- Plain bearing for the outer end of a pool robot's brush, where its acetal drive shaft passes through the chassis.
- All in mm, x outward from the robot's middle.
- Shaft: 14.0 across at x 162, tapering to 13.65 at x 142. Its gear's shoulder is at x 162, the brush core's face at x 142.
- Chassis: two walls with a common hole. The outer wall's hole is 19.0, its outer face at x 159.5. The inner wall's hole is 18.6, its far face at x 145.4.
- Radial load about 96 N, peak 190 N, at 120 rpm.
- Pool water and grit, no grease.
- It is pushed in from outside by hand and must then stay put. A dealer replaces it when worn.
- 40,000 a year.

An acetal shaft without grease runs best against a different plastic. HDPE slides well, takes up no water, and is soft enough to be pushed in whole.

- The bush is one round shape, injection moulded. A barb of 19.3 snaps out behind the inner wall, at x 145.2. Passing the 18.6 hole squeezes it by 0.7, or 3.6%, which HDPE recovers from without slots.
- A 24 mm flange, 2.1 thick, stops it against the outer wall and keeps the gear's shoulder off the chassis.
- It is 19.05 across in the outer wall's 19.0 hole, so it sits without rattle; between the walls it is relieved.
- The bore goes from 13.9 to 14.4 and follows the shaft's taper, with 0.25 to 0.4 of play for grit.
- Over 14 x 19 mm, 96 N is about 0.4 MPa at 0.09 m/s, a light duty.
- Two jaws of the mould form the neck behind the barb.

The part in CadQuery (millimetres):

```python
"""Side bush. Its barb springs out behind the chassis's inner wall."""

import cadquery as cq

TRACK_X0 = 162
SIDE_X = 159.5
BRUSH_X1 = 142
JOURNAL_D = 14
SIDE_BUSH_D = 19
SIDE_BARB_X = 145.2

# (x, diameter)
profile = [
    (BRUSH_X1 + 0.5, JOURNAL_D - 0.1),
    (BRUSH_X1 + 0.5, SIDE_BUSH_D - 1.4),
    (SIDE_BARB_X - 0.6, SIDE_BUSH_D + 0.3),
    (SIDE_BARB_X, SIDE_BUSH_D + 0.3),
    (SIDE_BARB_X, SIDE_BUSH_D - 0.5),
    (156, SIDE_BUSH_D - 0.2),
    (156.7, SIDE_BUSH_D + 0.05),
    (SIDE_X, SIDE_BUSH_D + 0.05),
    (SIDE_X, 24),
    (TRACK_X0 - 0.4, 24),
    (TRACK_X0 - 0.4, JOURNAL_D + 0.4),
]

bush = (
    cq.Workplane("XY")
    .polyline([(x, d / 2) for x, d in profile])
    .close()
    .revolve(360, (0, 0, 0), (1, 0, 0))
)

result = bush
```
